- In a toy dog's gearbox this gear idles while the dog walks. In reverse it drives a sliding ratchet piece that makes the dog sit.
- Datum: the toy's mid-plane, z to its left. Angles are for the home position, in side view, from the tail direction upward.
- Mate: a gear of 30 teeth, module 0.7, unshifted, 21 mm away at 179°, with its face from z = -7.4 to -4.9. At home a tooth of ours points to 199°.
- It runs on the ratchet piece's round nylon nose, 5.6 mm across. That piece has two teeth 1.2 mm high, between radii 3.3 and 5.3 mm, which meet ours at z = -4.9. Their square faces stand at 145° and 325°. In reverse our gear turns toward greater angles and pushes on them.
- A crank's end, 8 mm across, limits it at z = -10.8.
- A leaf switch at z = -9.1 rests 5.4 mm above the axis. It closes when pressed 1 ± 0.4 mm, may go 4 mm, and must work twice a turn. At home its actuator stands at 45°.
- An assembler must be able to see the home position.
- 0.13 N m, 85 rpm, greased. 200,000 a year.

Gear, ratchet and switch cam must keep their angles to each other, so I make them one acetal moulding. Acetal also runs well on the nylon nose, with 0.15 mm of play in a 5.75 mm bore.

The wheel is 2.5 mm wide, like its mate. At 0.13 N m the tooth force is 0.13/0.0105 = 12.4 N, about 20 MPa at the root. The two ratchet teeth carry 15 N each on 2 × 1.2 mm, or 6 MPa. Their backs are ramps, so the ratchet piece rides over them while the dog walks.

An 8 mm hub reaches back to the crank's end and sets the gear's place. Two fingers, 3 mm wide, stand out from it to a radius of 8 mm. They lift the leaf by 2.6 mm, well past its closing point and short of its limit.

Two 1.5 mm holes at a radius of 7.5 mm line up with both shafts at home. All features draw along the axis, so the mould needs no slides.

The part in build123d (millimetres):

```python
"""Squat gear. It runs on the ratchet dog's round nose. Its two fingers work the step switch; at home its timing holes lie in line with the two shafts.
It is drawn about its own axis with its first tooth along X, turned back by 199 degrees from home; z = 0 is the toy's mid-plane."""

import math
from build123d import *

CRANK_ANGLE, HOME_ANGLE = 8, -15  # the walking crank in mid stride, and where all four feet stand
DRAFT = 0.7  # degrees
SHOULDER = (0, 77)
COARSE = 0.7
BACKLASH = 0.08
TWIN_TEETH = 30
WHEEL_W = 2.5
TWIN_X = -7.4
RUN_FIT = 0.15
FRONT_LEVER = 16
CRANK_WAY = -25
SQUAT_WAY = -1
STAND_ANGLE = 145
JOURNAL_D = 8
JOURNAL_X = 10.8
SLEEVE_D = 5.6
FACE_TEETH = 6
RATCHET_TEETH = (3.3, 5.3)
RATCHET_H = 1.2
RATCHET_RAMP = 3
CAM_HIGH = 8
FINGER_W = 3
FINGER_HOME = 45
TIMING_HOLE = (1.5, 7.5)


def sin(a):
    return math.sin(math.radians(a))


def cos(a):
    return math.cos(math.radians(a))


def step(p, length, way):
    return p[0] + length * cos(way), p[1] + length * sin(way)


def way_to(p, q):
    return math.degrees(math.atan2(q[1] - p[1], q[0] - p[0]))


def meshed(angle, teeth, at, other_teeth, other_at):
    """The angle at which a gear's first tooth stands when it meshes with the one given."""
    line = way_to(at, other_at)
    return line + 180 + 180 / other_teeth - (angle - line) * teeth / other_teeth


CRANK = step(SHOULDER, FRONT_LEVER, CRANK_WAY)
SQUAT = step(CRANK, COARSE * TWIN_TEETH, SQUAT_WAY)
SQUAT_GEAR_ANGLE = meshed(CRANK_ANGLE, TWIN_TEETH, CRANK, TWIN_TEETH, SQUAT)
SQUAT_GEAR_HOME = SQUAT_GEAR_ANGLE + CRANK_ANGLE - HOME_ANGLE


def post(root, tip, d, draft=DRAFT):
    """A round boss, pin or hole, d across at its tip and wider toward its root."""
    way = Vector(tip) - Vector(root)
    if not draft:
        return Solid.make_cylinder(d / 2, way.length, Plane(root, z_dir=way))
    return Solid.make_cone(d / 2 + way.length * sin(draft), d / 2, way.length, Plane(root, z_dir=way))


def stud(at, root, tip, d, draft=DRAFT):
    """The same along Z."""
    return post((*at, root), (*at, tip), d, draft)


def grown(points, by):
    """A closed outline, moved outward."""
    corners = [Vector(p) for p in points]
    turn = math.copysign(1, sum(a.cross(b).Z for a, b in zip(corners, corners[1:] + corners[:1])))
    moved = []
    for a, b, c in zip(corners[-1:] + corners, corners, corners[1:] + corners[:1]):
        n, m = (way.normalized().cross(Vector(0, 0, turn)) for way in (b - a, c - b))
        moved.append(tuple(b + (n + m) * (by / (1 + n.dot(m))))[:2])
    return moved


def rib(points, root, tip, draft=DRAFT, plane=Plane.XY, radius=0):
    """A drafted prism over an outline, which it has at its tip."""
    wires = [Wire.make_polygon([(*p, z) for p in grown(points, by)]) for z, by in ((root, abs(tip - root) * sin(draft)), (tip, 0))]
    return plane * Solid.make_loft([w.fillet_2d(radius, w.vertices()) if radius else w for w in wires], ruled=True)


def gear_face(module, teeth, shift, topped):
    """Involute teeth of 20 degrees, the first along X."""
    pitch = module * teeth / 2
    base, root, tip = pitch * cos(20), pitch + module * (shift - 1.25), pitch + module * (shift + 1) - topped
    involute = lambda r: math.degrees(math.sqrt(max((r / base) ** 2 - 1, 0)) - math.acos(min(base / r, 1)))
    half = lambda r: math.degrees((module * (math.pi / 2 + 2 * shift * sin(20) / cos(20)) - BACKLASH) / (2 * pitch)) + involute(pitch) - involute(r)
    start, edges = max(base, root), []
    for a in (360 * k / teeth for k in range(teeth)):
        flanks = [[step((0, 0), r, a + way * half(r)) for r in (root, start, (start + tip) / 2, tip)] for way in (-1, 1)]
        edges += [Edge.make_three_point_arc(*f[1:]) for f in flanks] + [Edge.make_line(*f[:2]) for f in flanks if start > root]
        edges += [Edge.make_line(flanks[0][3], flanks[1][3]), Edge.make_line(flanks[1][0], step((0, 0), root, a + 360 / teeth - half(root)))]
    return Face(Wire(edges))


def toothed(module, teeth, shift, start, end, topped=0):
    return Solid.extrude(Pos(0, 0, start) * gear_face(module, teeth, shift, topped), (0, 0, end - start))


def face_teeth(section, radii, z, count=FACE_TEETH, grow=0):
    """Radial ribs that stand on a face, from their section across the radius."""
    inner, outer = radii
    return [Pos(0, 0, z) * Rot(0, 0, 360 * k / count) * rib(grown(section, grow), inner - 4 * grow, outer + 4 * grow, 0, Plane.YZ) for k in range(count)]


def ratchet_teeth():
    """Two teeth, so that the squat is only taken along with the walking crank at home or half a turn from it. Their square faces lie on the X axis."""
    section = ((-RATCHET_RAMP - 0.6, -0.1), (-0.6, RATCHET_H), (0, RATCHET_H), (0, -0.1))
    return [tooth & stud((0, 0), -1, 2, 2 * RATCHET_TEETH[1], 0) for tooth in face_teeth(section, RATCHET_TEETH, 0, 2)]


face, (hole, circle) = TWIN_X + WHEEL_W, TIMING_HOLE
with BuildPart() as gear:
    add([toothed(COARSE, TWIN_TEETH, 0, TWIN_X, face), stud((0, 0), TWIN_X, -JOURNAL_X, JOURNAL_D)])
    with BuildSketch(Plane.XY.offset(TWIN_X)):
        SlotOverall(2 * CAM_HIGH, FINGER_W, rotation=FINGER_HOME - SQUAT_GEAR_HOME)
    extrude(amount=-JOURNAL_X - TWIN_X + 0.3)
    add([Pos(0, 0, face) * Rot(0, 0, STAND_ANGLE - SQUAT_GEAR_HOME) * tooth for tooth in ratchet_teeth()])
    add([stud((0, 0), -JOURNAL_X, face, SLEEVE_D + RUN_FIT, 0), *[stud(step((0, 0), r, SQUAT_WAY - SQUAT_GEAR_HOME), TWIN_X, face, hole, 0) for r in (circle, -circle)]], mode=Mode.SUBTRACT)

result = gear.part
```
